Both axes of a small camera head are driven by this part, 200 a year, and both must hold still when the motor is off. It meshes with aluminium wheels of module 1 with 84 and 50 right-handed teeth, at centre distances of 50.08 and 33.05 mm, and the load is up to 0.1 N m on the larger wheel and 0.07 on the smaller. The stepper has a plain shaft, 4 mm across and 15 long, its face lies 23 mm from the middle of the mesh, and a 3 mm motor bracket covers that face.

Holding without current asks for a shallow thread. With a 16 mm pitch diameter, one start of module 1 climbs at 3.6 degrees, a slope of 0.063. Greased brass on aluminium has a friction of about 0.1, so the wheel can't drive it back.

C360 brass turns cleanly and runs well against aluminium. Tooth forces are under 3 N, so strength doesn't matter. The thread is 18 mm across and 14 long, which gives a little over four turns.

The motor's shaft ends 8 mm short of the mesh's middle, outside the thread. I therefore add a hub, 11 mm across and 12 long, on the motor's side. It grips 11 mm of shaft and stops 1 mm from the bracket. The 4.02 mm bore keeps the thread running true, and an M3 set screw in the hub's 3.5 mm wall holds it.

The part in CadQuery (millimetres):

```python
"""Worm. Right-handed; its groove crosses +x at z = 0."""

import math
import cadquery as cq


def cos(degrees):
    return math.cos(math.radians(degrees))


def tan(degrees):
    return math.tan(math.radians(degrees))


MODULE = 1
BACKLASH = 0.08
WORM_D, WORM_L, WORM_HUB_D, WORM_HUB_L, WORM_BORE = 16, 14, 11, 12, 4.02
WORM_ANGLE = math.degrees(math.asin(MODULE / WORM_D))
FACE_MODULE = MODULE / cos(WORM_ANGLE)
WORM_LEAD = math.pi * FACE_MODULE
WORM_SCREW = (-WORM_HUB_D / 2, 0, -(WORM_L + WORM_HUB_L) / 2)

WORM_ROOT_R, WORM_TIP_R, WORM_END = WORM_D / 2 - 1.25 * MODULE, WORM_D / 2 + MODULE, -WORM_L / 2 - WORM_HUB_L


def worm_gap(r):
    return (WORM_LEAD + BACKLASH) / 2 + (2 * r - WORM_D) * tan(20)


half, bore, hub, over = WORM_L / 2, WORM_BORE / 2, WORM_HUB_D / 2, WORM_TIP_R + 0.2

groove = (
    cq.Workplane("XZ")
    .polyline([(r, side * worm_gap(r) / 2) for r, side in ((WORM_ROOT_R, -1), (over, -1), (over, 1), (WORM_ROOT_R, 1))])
    .close()
    .sweep(cq.Wire.makeHelix(WORM_LEAD, WORM_LEAD, WORM_D / 2), isFrenet=True)
)

worm = (
    cq.Workplane("YZ")
    .polyline([(bore, WORM_END), (hub, WORM_END), (hub, -half), (WORM_TIP_R, -half), (WORM_TIP_R, half), (bore, half)])
    .close()
    .revolve(360, (0, 0, 0), (0, 1, 0))
)
for turn in range(-3, 3):
    worm = worm.cut(groove.translate((0, 0, turn * WORM_LEAD)))

screw_hole = (
    cq.Workplane("YZ", origin=WORM_SCREW)
    .workplane(offset=-0.5)
    .circle(3 / 2)
    .extrude(hub - 1 + 0.5)
)
worm = worm.cut(screw_hole)  # M3

result = worm
```
